This bar closes the top of a sliding lift frame. Take the bar's middle as datum.

- It lies across two upright tubes, 25 mm wide and 50 mm deep, centred 144.5 mm to each side. Each is plugged flush at its top, with two M5 threads 13.1 mm ahead of and behind its centre.
- Two cord wheels hang on its back face, centred 45.5 mm to each side. Each has a foot 36 x 19 mm with two holes for 4.8 mm rivets, 13 mm either side of its centre.
- Each cord wheel pulls down with up to 250 N, 45 mm behind the uprights' centre plane.
- A rubber pad, 120 x 44 mm, is glued under the middle. A carriage may press up on it with 300 N.

The bar travels at the top of the lift, so keep it light. Indoor use. We need two a year.

The bar must span 289 mm between uprights and carry two offset pulls. I saw it from the 25 x 50 x 2 mm 6061 tube that matches the uprights, 314 mm long, so its ends are flush with their outer faces.

It lies flat, 50 mm deep and 25 mm high. Bending is 250 N x 99 mm = 24.8 N m, and the section modulus is 2368 mm³, so the stress is about 10 MPa.

Each end takes two M5 screws, 26.2 mm apart. They resist the twist of 250 N x 45 mm = 11 N m. The lower wall has 5.5 mm holes and the upper wall 11 mm holes, so the heads drop through and clamp only the lower wall. The tube is not squeezed.

Four 4.9 mm rivet holes go through the back wall only. The underside stays plain in the middle for the pad.

The model, in CadQuery:

```python
"""Second stage top bar, drawn about its middle: its length is along z, its top faces -x and its back -y."""

import cadquery as cq

TUBE_W, TUBE_D, WALL = 25, 50, 2
CLEAR = {3: 3.4, 4: 4.5, 5: 5.5, 6: 6.6}
RIVET_HOLE = 4.9
GRID = 26.2
MAST_X, STEP = 209.5, 32.5  # middle of the mast's uprights, and inward from frame to frame
SECOND_X = MAST_X - 2 * STEP
INNER_SHEAVE = 45.5
MOUNT_HOLE = 13


def pairs(x, apart):
    """Places along a bar: two at each side."""
    return [s * x + d for s in (-1, 1) for d in (-apart, apart)]


screws = [(y, x) for y in (-GRID / 2, GRID / 2) for x in (-SECOND_X, SECOND_X)]
back = cq.Workplane("XZ", origin=(0, -TUBE_D / 2, 0))
top = cq.Workplane("YZ", origin=(-TUBE_W / 2, 0, 0))

tube = (
    cq.Workplane("XY")
    .rect(TUBE_W, TUBE_D)
    .rect(TUBE_W - 2 * WALL, TUBE_D - 2 * WALL)
    .extrude(SECOND_X + TUBE_W / 2, both=True)
)
sheave_rivet_holes = (
    back.pushPoints([(0, at) for at in pairs(INNER_SHEAVE, MOUNT_HOLE)])
    .circle(RIVET_HOLE / 2)
    .extrude(-WALL)
)
screw_holes = top.pushPoints(screws).circle(CLEAR[5] / 2).extrude(TUBE_W)
screw_heads = top.pushPoints(screws).circle(11 / 2).extrude(WALL)  # the screws drop through the top wall

result = tube.cut(sheave_rivet_holes).cut(screw_holes).cut(screw_heads)
```
